Between two canisters slung side by side under a drone, with only 33 mm between their shells, one block carries the two release latches, and each latch shaft hangs up to 600 N on it in a hard landing. From the middle of its underside, the upright shafts stand at x ±18 mm in bushes 14 mm across and 30 mm long with 19 mm flanges on top; a servo above each has a case reaching from x 7.9 to 48.3 (mirrored for the other), 20 mm wide and 7.5 mm below its ears, which lie at z 52 and take M3 screws at x 3.35 and 52.85, y ±5. Ball plungers, 8 × 13 mm, point down at x ±5.5, and 3 mm hanger plates on both broad faces are held by M4 screws at x ±33, z 14; 200 a year.

Servo, shaft and plunger must line up, or the latch binds. One solid block of 6061 holds all three, with wells, bush seats and servo threads cut in a single set-up.

The blank is flat bar, 116 × 21 × 52 mm. With a hanger on each face it is 27 mm thick, which leaves 3 mm to each canister.

Two wells run right through the thickness, from z 30 upward and from 7.4 to 48.8 mm on each side. They clear the servo cases by 0.5 mm and leave room below them for the joint between servo and shaft. What remains is a middle post and two end posts, just where the servos' ears need their threads.

The well's floor is also the seat for the bush's flange. The load is taken there: 600 N on the ring between 19 and 14 mm is under 5 MPa on average, and the bush's bore takes the finger's tilting moment. The servo carries none of it.

The plungers' holes are blind, 15 mm deep, so the plungers can be set flush from below.

CAD program (build123d, mm):

```python
"""Latch block."""

import itertools
from build123d import *

BLOCK_L, BLOCK_W, BLOCK_H, BLOCK_SEAT, BLOCK_POCKET, BLOCK_SCREW = 116, 21, 52, 30, (7.4, 48.8), (33, 14)
LATCH_X = 18
LATCH_BUSH_D = 14
DETENT_R = 12.5
DETENT = (8, 13)
SERVO_HOLES = [(x, y) for x in (-14.65, 34.85) for y in (-5, 5)]  # standard 40 x 20 servo, holes 49.5 x 10
LOW = (Align.CENTER, Align.CENTER, Align.MIN)


def turned(profile, along_x=False):
    """The half section of a turned piece from (radius, place on the axis) pairs."""
    with BuildSketch(Plane.XZ) as half:
        with BuildLine():
            Polyline(*[(z, r) if along_x else (r, z) for r, z in profile], close=True)
        make_face()
    return half.sketch


def drilled(at, axis, diameter, depth):
    """The room of a blind hole with the drill's point, to be subtracted."""
    with BuildPart() as hole:
        revolve(turned([(0, 0), (diameter / 2, 0), (diameter / 2, depth), (0, depth + 0.18 * diameter)]), Axis.Z)
    return Plane(at, z_dir=axis).location * hole.part


with BuildPart() as block:
    Box(BLOCK_L, BLOCK_W, BLOCK_H, align=LOW)
    with Locations(*[(side * sum(BLOCK_POCKET) / 2, 0, BLOCK_SEAT) for side in (1, -1)]):
        Box(BLOCK_POCKET[1] - BLOCK_POCKET[0], BLOCK_W, BLOCK_H, align=LOW, mode=Mode.SUBTRACT)
    with Locations((LATCH_X, 0), (-LATCH_X, 0)):
        Hole(LATCH_BUSH_D / 2)
    with Locations(*[Location((side * BLOCK_SCREW[0], 0, BLOCK_SCREW[1]), (90, 0, 0)) for side in (1, -1)]):
        Hole(4 / 2)
    for side, (x, y) in itertools.product((1, -1), SERVO_HOLES):
        add(drilled((side * (LATCH_X + x), y, BLOCK_H), (0, 0, -1), 3, 10), mode=Mode.SUBTRACT)
    for side in (1, -1):
        add(drilled((side * (LATCH_X - DETENT_R), 0, 0), (0, 0, 1), DETENT[0], DETENT[1] + 2), mode=Mode.SUBTRACT)

result = block.part
```
